A soldering iron with a round 19 mm grip is held upright in a machine between two halves. This is the rear half, which also carries the pivot on which the iron tilts.

- Datum: the iron's axis, at the middle of the clamp's height.
- The front half ends 0.5 mm in front of the axis. Its two M4 screws are 15 mm each side of the axis and enter this part by 11 mm.
- The pivot pin enters 9 mm and is 8.03 mm thick over 7.5 mm of that. It points straight back and must neither turn nor pull out.
- The arm behind meets this part 23 mm from the axis.
- Worst load: 62 N upward along the iron.
- The iron must come out for service without disturbing the pivot. 1,200 a year.

The grip must be squeezed before the two halves meet, so this half also stops 0.5 mm short of the axis and leaves a 1 mm gap. The half-bore has the grip's own 19 mm diameter.

The pin is pressed into an 8 mm reamed seat, 0.03 mm tight, so nothing has to be undone there when the front half comes off. The seat's drill ends 13 mm from the axis, which leaves 3.5 mm of wall behind the grip. The load acts 19 mm from the middle of the gripped length and presses its edge with about 17 MPa, well within 6061.

The body is milled from flat bar, 43 mm wide and 16 mm high. The M4 threads are 13 mm deep, to take the screws' 11 mm, and lie 3.5 mm clear of the bore.

The part in FreeCAD (millimetres):

```python
"""Clamp body."""

import FreeCAD as App
import Part
from FreeCAD import Vector

X = Vector(1, 0, 0)
PITCH = {3: 0.5, 4: 0.7, 5: 0.8, 6: 1.0, 8: 1.25, 10: 1.5}
CLAMP_W = 43
CLAMP_H = 16
CLAMP_GAP = 1
CLAMP_REAR = 23
CLAMP_BOLT_Y = 15
PIVOT_D = 8
PIVOT_IN = 9
GRIP_D = 19


def hole(shape, point, way, d, depth):
    return shape.cut(Part.makeCylinder(d / 2, depth, point, way))


def tapped(shape, point, way, d, depth):
    """A blind thread, with the tap drill three pitches deeper."""
    shape = hole(shape, point, way, d, depth)
    return hole(shape, point, way, d - PITCH[d], depth + 3 * PITCH[d])


body = Part.makeBox(
    CLAMP_REAR - CLAMP_GAP / 2,
    CLAMP_W,
    CLAMP_H,
    Vector(CLAMP_GAP / 2, -CLAMP_W / 2, -CLAMP_H / 2),
)
body = hole(body, Vector(0, 0, -CLAMP_H / 2), Vector(0, 0, 1), GRIP_D, CLAMP_H)
for s in (-1, 1):
    body = tapped(body, Vector(CLAMP_GAP / 2, s * CLAMP_BOLT_Y, 0), X, 4, 13)
body = hole(body, Vector(CLAMP_REAR, 0, 0), -X, PIVOT_D, PIVOT_IN)
body = hole(body, Vector(CLAMP_REAR, 0, 0), -X, PIVOT_D - 0.2, PIVOT_IN + 1)

result = body.removeSplitter()
Part.show(result)
```
